In a cleanroom prealigner, this part grips a 300 mm wafer by vacuum and turns it.

- Datum: top face of the spindle's nose, on the axis.
- Nose: 29.96 mm across; three M3 threads on a radius of 11 mm; a 10 mm vacuum bore, sealed by an O-ring of 6.75 mm mean radius in the nose's face.
- The wafer's back lies 10 mm above the datum.
- A fixed cover lies 7.5 mm below it.
- A fork moves past, 42.5 mm from the axis at its nearest.
- Wafer: 128 g, inertia 0.00144 kg m², ramped at 43.6 rad/s².
- Vacuum: at least 50 kPa below the room, where the vacuum switch reports a gripped wafer. Assume a friction of 0.25.
- No metal may touch the wafer, and its static charge must drain slowly to the spindle.
- Quantity: 300 a year.

Slip decides the face. The ramp asks 0.00144 x 43.6 = 0.063 N m. Two ring grooves at radii of 17 and 22 mm, joined by three spokes, cover about 750 mm². At 0.05 N/mm² that gives 37.5 N, and 37.5 x 0.25 x 0.018 m = 0.17 N m, 2.7 times the need. The rings lie near the edge of the 50 mm disc, where friction has the longer lever.

Dissipative PEEK keeps metal off the wafer and drains its charge. Seat and outside are turned first and the wafer's face from these, so that it runs true on the spindle.

The part is 16 mm high. Its lower 6 mm fit round the nose and centre it, still 1.5 mm above the fixed cover. The three screws stand between the spokes in 5 mm deep counterbores. Their 3 mm heads stay 2 mm below the wafer, with 5 mm of PEEK under them. A 4 mm port feeds the grooves.

The model, in CadQuery:

```python
"""Chuck. z = 0 is its underside, 6 mm below the datum; the wafer's face is up."""

import cadquery as cq

CLEAR = {2: 2.4, 2.5: 2.9, 3: 3.4, 4: 4.5, 5: 5.5, 8: 9}
SUNK = {3: 6, 4: 8, 5: 9.5}
EDGE = 0.4  # chamfer of machined edges that show
CHUCK_D = 50
CHUCK_H = 16
CHUCK_SEAT = 6
GROOVE_RS, GROOVE_W, GROOVE_DEPTH, CHUCK_SCREW_R, CHUCK_SUNK = (17, 22), 2.5, 0.5, 11, 5
NOSE_D = 30
CHUCK_PORT = 4

chuck = cq.Workplane("XY").circle(CHUCK_D / 2).extrude(CHUCK_H)
chuck = chuck.faces("<Z or >Z").edges().chamfer(EDGE)
chuck = chuck.cut(cq.Workplane("XY").circle(NOSE_D / 2).extrude(CHUCK_SEAT))
chuck = chuck.cut(cq.Workplane("XY").circle(CHUCK_PORT / 2).extrude(CHUCK_H))

# vacuum grooves under the 300 mm wafer
for radius in reversed(GROOVE_RS):
    groove = (
        cq.Workplane("XY", origin=(0, 0, CHUCK_H))
        .circle(radius + GROOVE_W / 2)
        .circle(radius - GROOVE_W / 2)
        .extrude(-GROOVE_DEPTH)
    )
    chuck = chuck.cut(groove)

spoke = (
    cq.Workplane("XY", origin=(0, 0, CHUCK_H))
    .center(GROOVE_RS[-1] / 2, 0)
    .rect(GROOVE_RS[-1], GROOVE_W)
    .extrude(-GROOVE_DEPTH)
)
for k in range(3):
    chuck = chuck.cut(spoke.rotate((0, 0, 0), (0, 0, 1), k * 120))

chuck = (
    chuck.copyWorkplane(cq.Workplane("XY", origin=(0, 0, CHUCK_H)))
    .polarArray(CHUCK_SCREW_R, 60, 360, 3)
    .cboreHole(CLEAR[3], SUNK[3], CHUCK_SUNK)
)

result = chuck
```
